A drone's buffer battery lies on the upper deck, behind the fuel tank. A strap over it holds it down. This part is to stop it from sliding forward or back. Datum: the battery's centre on the deck, x toward the tail, y across.

- Battery: 76 mm along x, 196 mm along y, 62 mm high, about 2 kg.
- It rests on a foam pad, 70 mm along x and 90 mm along y, squeezed to 7.5 mm. The pad is glued to this part.
- Two M4 button-head screws, 7.6 mm across the head, already hold a frame rib under the deck at (6, ±60). Use these; new holes in the deck could leak fuel.
- Worst load: three times the battery's weight, 59 N.
- The battery must lift straight out.
- 40 a year.

The battery needs a floor for its pad and a stop at each side, and a channel gives both from one sheet. It is 1.52 mm 5052, laser-cut with two bends, so 40 a year need no tool.

The lips stand 77.4 mm apart inside, 0.7 mm clear on each side of the battery, and rise 24 mm from the deck. A bend that is 1° out moves the top of its lip by 0.4 mm, so lips only 0.2 mm clear could grip the battery, which must lift straight out; these still leave it 0.3 mm on each side. The pad lifts the battery 9 mm, so about 15 mm of lip still overlaps its side. That also keeps the battery's lower edges above the 2 mm bend radii. The 59 N at about 15 mm height bends a lip with only 16 MPa.

The channel is 140 mm long, enough to take in the two rib screws at ±60 mm. They pass through 4.5 mm holes and hold the crib with no new hole in the deck. Their heads lie outside the 90 mm pad and are 2.2 mm high, so the battery never touches them.

The model, in FreeCAD:

```python
"""Battery crib."""

import math
import FreeCAD as App
import Part
from FreeCAD import Vector

RIB_R = 288
RIB_BOLTS = [(14, -60), (14, 60)]
STRAP_T = 1.52
STRAP_BEND = 2
BATTERY_SIZE = (196, 76, 62)
BATTERY_Y = 296
CRIB_W, CRIB_LIP, CRIB_BOLTS = 140, 24, [(RIB_R + x - BATTERY_Y, y) for x, y in RIB_BOLTS]  # under the rear rib's screws
CRIB_LINE = [(s * (BATTERY_SIZE[1] / 2 + STRAP_T + 0.7), z) for s, z in ((-1, CRIB_LIP), (-1, 0), (1, 0), (1, CRIB_LIP))]  # 0.7 clear on each side: a bend 1 degree out takes 0.4


def make_battery_crib():
    far = [(x - math.copysign(STRAP_T, x), max(z, STRAP_T)) for x, z in CRIB_LINE]
    points = [Vector(x, -CRIB_W / 2, z) for x, z in CRIB_LINE + far[::-1]]
    profile = Part.Face(Part.makePolygon(points + points[:1]))
    crib = profile.extrude(Vector(0, CRIB_W, 0))

    # inner and outer radii of the two bends
    for z, r in ((STRAP_T, STRAP_BEND), (0, STRAP_BEND + STRAP_T)):
        bends = [e for e in crib.Edges
                 if abs(e.Length - CRIB_W) < 1e-4 and abs(e.CenterOfMass.z - z) < 1e-4]
        crib = crib.makeFillet(r, bends)

    for x, y in CRIB_BOLTS:
        crib = crib.cut(Part.makeCylinder(4.5 / 2, STRAP_T + 0.8, Vector(x, y, -0.4)))
    return crib


result = make_battery_crib()
Part.show(result)
```
